This cap closes the rear of an electric cylinder and holds the screw's thrust bearing. Measure from its rear face, forwards positive.

- Bearing 10 × 26 × 12, its rear side at 9. Its outer ring is 15.7 inside and must be held without touching the inner ring. Thrust 300 N both ways.
- A ring threaded M28 × 1 clamps the bearing from behind; its thread lies from 0.5 to 6.
- The 12 mm screw passes through.
- In front: a barrel with a 32 bore. Behind: a belt housing with a register 32 across and 3.5 deep. Both must centre on the bearing.
- Four bolts on a 32.5 square, put in from behind: M6 shank 18 long, head 9.8 × 19.5, ending 0.5 below the rear face. They need at least 10 mm in the barrel.
- A urethane buffer ring, 28.8 outside and 3 thick, stands 1.5 proud towards the piston and must stay in unglued.

Outside 50 square at most; 1,500 a year.

Bearing, barrel and belt housing must share one axis, so the bearing seat, its thread, the rear face and its spigot are cut in one setting, from a slice of 45.5 square 6063-T6 section. The barrel's spigot is on the front end, so it and the front face are cut in a second setting, with the cap centred on an expanding mandrel in the bearing seat.

The cap is 26.5 long. The 26 seat ends at 21 against a shoulder with a 20 bore, which touches only the outer ring. Its area is π/4 × (26² − 20²) = 217 mm², so 300 N presses at 1.4 MPa. The M28 × 1 thread runs to 7.5, which leaves the clamping ring 1.5 mm to tighten.

A spigot 31.95 × 3 on each end locates barrel and housing.

The bolt seats are 10.5 wide and 20 deep. They leave a 6.5 floor, so an 18 mm shank puts 11.5 mm into the barrel.

The buffer's seat is 1.5 deep and undercut, 28 at its mouth and 28.75 at its floor, so the urethane is squeezed in and stays.

The part in OpenSCAD (millimetres):

```openscad
// Rear cap.

$fn = 96;
eps = 0.01;

CLEAR_6 = 6.6;
FINE = 1;
LEAD_IN = 0.3;

function corners(x, y) = [[x, y], [-x, y], [-x, -y], [x, -y]];

BODY = 45.5;
BODY_R = 6.5;
BOLT_SQUARE = 32.5;
BOLTS = corners(BOLT_SQUARE / 2, BOLT_SQUARE / 2);
REAR_L = 26.5;
SPIGOT_D = 31.95;
SPIGOT_L = 3;
BUMPER_SUNK = 1.5;
BUMPER_MOUTH = 28;
DOVETAIL = 76;  // an undercut seat keeps the bumper in
BUMPER_FLOOR = BUMPER_MOUTH + 2 * BUMPER_SUNK / tan(DOVETAIL);
BOLT_SEAT_D = 10.5;
BOLT_SEAT = 20;
FIXED = [10, 26, 12];  // double-row bearing: bore, outside, width
FIXED_X = 9;
CAP_BORE = 20;
RETAINER_D = 28;
RETAINER_TAP = 7.5;
TRACK_X = FIXED_X + FIXED[2];

// Turns a contour of [diameter, z] points about the z axis.
module revolved(contour) {
    rotate_extrude()
        polygon([
            [0, contour[0][1]],
            for (p = contour) [p[0] / 2, p[1]],
            [0, contour[len(contour) - 1][1]]
        ]);
}

module bore(d, start, end) {
    translate([0, 0, start])
        cylinder(d = d, h = end - start);
}

module spigot(d, root, tip) {
    back = sign(root - tip);
    revolved([
        [d, root + back * eps],
        [d, tip + back * LEAD_IN],
        [d - 2 * LEAD_IN, tip]
    ]);
}

module holes(places, d, start, end) {
    for (p = places)
        translate(p)
            bore(d, start, end);
}

module rounded_square(size, r) {
    offset(r = r)
        square(size - 2 * r, center = true);
}

module bumper_seat(mouth, floor_z) {
    revolved([
        [BUMPER_MOUTH, mouth + eps],
        [BUMPER_MOUTH, mouth],
        [BUMPER_FLOOR, floor_z]
    ]);
}

difference() {
    union() {
        linear_extrude(REAR_L)
            rounded_square(BODY, BODY_R);
        spigot(SPIGOT_D, REAR_L, REAR_L + SPIGOT_L);
        spigot(SPIGOT_D, 0, -SPIGOT_L);
    }
    bumper_seat(REAR_L + SPIGOT_L, REAR_L + SPIGOT_L - BUMPER_SUNK);
    bore(CAP_BORE, 0, REAR_L + SPIGOT_L + eps);
    bore(FIXED[1], 0, TRACK_X);
    bore(RETAINER_D - FINE, 0, FIXED_X);
    bore(RETAINER_D, -SPIGOT_L - eps, RETAINER_TAP);
    holes(BOLTS, CLEAR_6, -eps, REAR_L + eps);
    holes(BOLTS, BOLT_SEAT_D, -eps, BOLT_SEAT);
}
```
